The left flap of a sailplane drone has a light foam core that cannot resist twist by itself, and this part covers its curved upper face. The core's flat lower face gets a separate flat covering 0.25 mm thick. The flap is 949.5 mm long. Its finished nose is 17 mm high at the root and 14 at the outer end, and its trailing edge is 1 mm thick and lies 83 to 77 mm behind the hinge. One servo drives it through a horn 419 mm from the root, while the air at full deflection brings 0.73 N m spread over the whole length, so more than half of the flap hangs on its own stiffness. The edge also meets grass in landings. Forty a year are needed for this side.

Twist loads a skin in shear, and fibres resist that best at 45 degrees. So the covering is glass cloth with its weave at 45 degrees to the span. The epoxy that bonds it to the core also wets it out and makes it hard.

It is 0.25 thick. It works together with the lower covering, up to 17 away across the foam, and the stiffness in twist grows with the square of that distance. With the skin's thickness it grows only in proportion, and a thicker skin would add its weight behind the hinge.

The cloth is stretched over a pad of the core's shape, which costs little at this volume, and then painted. It runs in one piece from the top of the nose to the rear and turns down over the trailing edge as far as the lower covering. The foam there is only half a millimetre thick, and the wrap protects it from grass. The nose's upright face is left uncovered.

The part in CadQuery (millimetres):

```python
"""Left flap facing."""

import math
import cadquery as cq

HINGE = 710
ROOT_Y = 100
PLANFORM = [(100, 515, 793), (500, 521, 793), (800, 526.5, 791), (1053, 532, 786.5), (1405, 542, 777), (1806, 559, 758.5), (2008, 571.5, 746.5),
            (2158, 585.5, 735.5), (2260, 598.5, 726), (2363, 619, 712), (2415, 638, 703), (2445, 657, 696), (2457, 674, 691)]
SKIN, EDGE = 1.0, 1.0  # skin with its laminate, trailing edge
INNER = dict(start=ROOT_Y, length=953, thick=(30, 26), rear=(94, 100))
HINGE_GAP = 0.5
FACING = 0.25  # glass cloth at 45 degrees on both faces of each control surface; the epoxy that bonds it to the core also wets it out
FLAP_ENDS = (1.5, 951)


def faired(rows, at):
    """A table's values at a place, on fair curves through its rows."""
    def slope(k, i):
        a, b, c = rows[(m := min(max(k, 1), len(rows) - 2)) - 1:m + 2]
        p, q = (b[i] - a[i]) / (b[0] - a[0]), (c[i] - b[i]) / (c[0] - b[0])
        return p + (q - p) * (2 * rows[k][0] - a[0] - b[0]) / (c[0] - a[0])

    k = min(max(sum(r[0] <= at for r in rows) - 1, 0), len(rows) - 2)
    h = rows[k + 1][0] - rows[k][0]
    t = (at - rows[k][0]) / h
    return [(1 - t) ** 2 * ((1 + 2 * t) * rows[k][i] + t * h * slope(k, i)) + t * t * ((3 - 2 * t) * rows[k + 1][i] + (t - 1) * h * slope(k + 1, i))
            for i in range(1, len(rows[0]))]


def steps(a, b, most):
    count = math.ceil(abs(b - a) / most)
    return [a + (b - a) * k / count for k in range(count + 1)]


def along(size, y):
    root, end = INNER[size]
    return root + (end - root) * y / INNER["length"]


def tail_at(y):
    return HINGE - faired(PLANFORM, INNER["start"] + y)[1]


def height_at(x, y):
    """Height of the wing section's top behind its level part."""
    thick, rear = along("thick", y), along("rear", y)
    u = (rear - x) / (rear - tail_at(y))
    return thick - (thick - EDGE) * u * u * (4 - u) / 3


def surface_top(y):
    """Bezier of a surface's top, nose to trailing edge. A wing surface's nose tucks under the upper skin."""
    tail, full = tail_at(y), height_at(0, y)
    thick = 0.9 * (full - SKIN - 0.4)
    return [(-HINGE_GAP, thick), (tail * (full - thick) / (full - EDGE) - 2, thick), (tail, EDGE)]


def facing_section(y):
    nose, middle, tail = surface_top(y)
    return (
        cq.Workplane("XZ", origin=(0, y, 0))
        .bezier([nose, middle, tail])
        .lineTo(tail[0], FACING)
        .lineTo(tail[0] + FACING, FACING)
        .lineTo(tail[0] + FACING, tail[1] - FACING)
        .bezier([(tail[0] + FACING, tail[1] - FACING), (middle[0], middle[1] - FACING), (nose[0], nose[1] - FACING)])
        .close()
        .val()
    )


def make_facing():
    """It is stretched over a pad of the core's shape, and wraps the trailing edge."""
    return cq.Workplane(obj=cq.Solid.makeLoft([facing_section(y) for y in steps(*FLAP_ENDS, 80)]))


result = make_facing()
```
